Between the bowl of a centrifuge and the deck round it runs an open groove, which this part must close against spilled samples and make shallow enough to wipe with soap or 70% ethanol. Measured from the bowl's axis and the deck's top face, the bowl's wall has 76.6 mm outside radius, with a ledge 10 mm down that reaches out to 81.3 mm; the deck's opening has 80.5 mm radius and its underside lies 2.5 mm down, where the housing's side walls come as close as 81.7 mm; and a ring on the lid, 77.8 to 79.4 mm in radius, dips 2.3 mm into the groove. The bowl is screwed up under the deck with the part already on it, 4,000 times a year.

The joint closes as the bowl comes up from below, so the deck itself can press the seal. I use a compression moulded ring of EPDM, which stands water and ethanol.

Its body is 4 mm wide and 5 mm high and rests on the ledge. That raises the groove's floor from 10 to 5 mm below the deck, and still leaves 2.7 mm under the lid's ring. The bore has 76.2 mm radius, so the ring is stretched by about 0.4 mm and grips the bowl during assembly.

From the outer edge a thin lip leans outward and up. Free, it stands 0.5 mm higher than the deck's underside, and it bends as the screws pull the bowl up. A solid ring squeezed as far would push much harder on the deck. The lip is 0.9 mm wide at its top and ends at 81.3 mm radius, 0.4 mm short of the side walls. Leaning outward, it also leaves a two-part mould without an undercut.

The model, in CadQuery:

```python
"""Rim seal. Stretched round the bowl, with a lip that the deck presses down. The bowl's axis is z, and the deck's top face lies at z = 90"""

import cadquery as cq

WALL = 2.5
DECK_Z = 90
OPENING_R = 80.5
CEILING_Z = DECK_Z - WALL
BOWL_R = 74.3
RIM_T = 2.2
LUG_Z = 80
GUTTER_Z, SEAL_LIP, SEAL_SQUEEZE = 85, 0.9, 0.5  # the rim seal is the floor of the groove round the bowl

bore, lip, top = BOWL_R + RIM_T - 0.3, OPENING_R - 0.1, CEILING_Z + SEAL_SQUEEZE

result = (
    cq.Workplane("XZ")
    .polyline([(bore, LUG_Z), (lip - 0.2, LUG_Z), (lip - 0.2, GUTTER_Z - 0.4), (lip + SEAL_LIP, top - 0.8), (lip + SEAL_LIP, top), (lip, top),
               (lip - 1.1, GUTTER_Z), (bore, GUTTER_Z)])
    .close()
    .revolve(360, (0, 0, 0), (0, 1, 0))
    .edges("%CIRCLE")
    .edges(cq.selectors.RadiusNthSelector(1))  # the foot of the lip, in the gutter
    .fillet(1)
)
```
